- Joins a small printer to the carriage that moves it up and down a post.
- Datum: a point on the carriage's front face at mid-height; x to the right, z up, seen from the front.
- Carriage: face from x −12 to 38 and z −20 to 20. M4 threads, 10 deep, at x −4 and 14, z 0.
- Printer: its flat back must lie flush on the part. M4 threads at x 13.5 and 32.5, z −25 and −42.
- The printer is taken off from behind, with the carriage still in place.
- Load: 9.5 N down, 43 mm in front of the printer's back.
- Visible, handled daily, dry room.
- Needed: 150 a year.

Two flat faces have to be joined, with their threads at different heights. A flat plate does it, cut by laser from aluminium 5052 and anodised black against handling.

It is 52 wide and 70 high. The top ends level with the carriage, and the lower part hangs 30 mm below it. There the printer's four screws go in from behind. The upper pair's heads just clear the carriage's underside, so the printer comes off without touching the carriage.

The two screws into the carriage are countersunk from the printer's side, so nothing stands out under its back. Their heads need 2.2 mm of depth. That settles the 4 mm thickness: 1.8 mm remain under the heads, where a 3 mm plate would leave 0.8.

Strength isn't the limit. The load bends the plate with 9.5 × 43 = 409 N mm, and at the countersunk holes the section is at least 34 × 4² / 6 = 91 mm³, which gives 4.5 MPa.

The part in FreeCAD (millimetres):

```python
"""Cradle. The upright plate between carriage and printer. The origin is the datum, but here y is up and z runs from the carriage's face, z = 0, to the printer's back, z = 4."""

import FreeCAD as App
import Part
from FreeCAD import Vector

CLEAR = {3: 3.4, 4: 4.5, 5: 5.5, 6: 6.6}
SINK = 2.24  # head of an ISO 10642 screw over its thread diameter
POST_X = -84
CARRIAGE_Z = 244
CARRIAGE_H = 40
WING_X = 38
CRADLE_SCREWS = (-4, 14)
CRADLE_T, CRADLE_DROP, CRADLE_R, CRADLE_LEFT = 4, 50, 3, 12
PRINTER_AT = Vector(-54.5, -3, 138)
INSERTS = [(x, z) for x in (-16, 3) for z in (64, 81)]


def cradle_holes():
    """Where the printer's inserts lie on the cradle, whose origin is in front of the post at the carriage's height."""
    return [(PRINTER_AT.x + x - POST_X, PRINTER_AT.z + z - CARRIAGE_Z) for x, z in INSERTS]


cradle = Part.makeBox(CRADLE_LEFT + WING_X + 2, CARRIAGE_H / 2 + CRADLE_DROP, CRADLE_T, Vector(-CRADLE_LEFT, -CRADLE_DROP, 0))
cradle = cradle.makeFillet(CRADLE_R, [e for e in cradle.Edges if e.BoundBox.ZLength > CRADLE_T / 2])

for x, y in [(x, 0) for x in CRADLE_SCREWS] + cradle_holes():
    cradle = cradle.cut(Part.makeCylinder(CLEAR[4] / 2, CRADLE_T + 2, Vector(x, y, -1)))

head = SINK * 4 / 2
for x in CRADLE_SCREWS:
    cradle = cradle.cut(Part.makeCone(0, head, head, Vector(x, 0, CRADLE_T - head)))

result = cradle
Part.show(result)
```
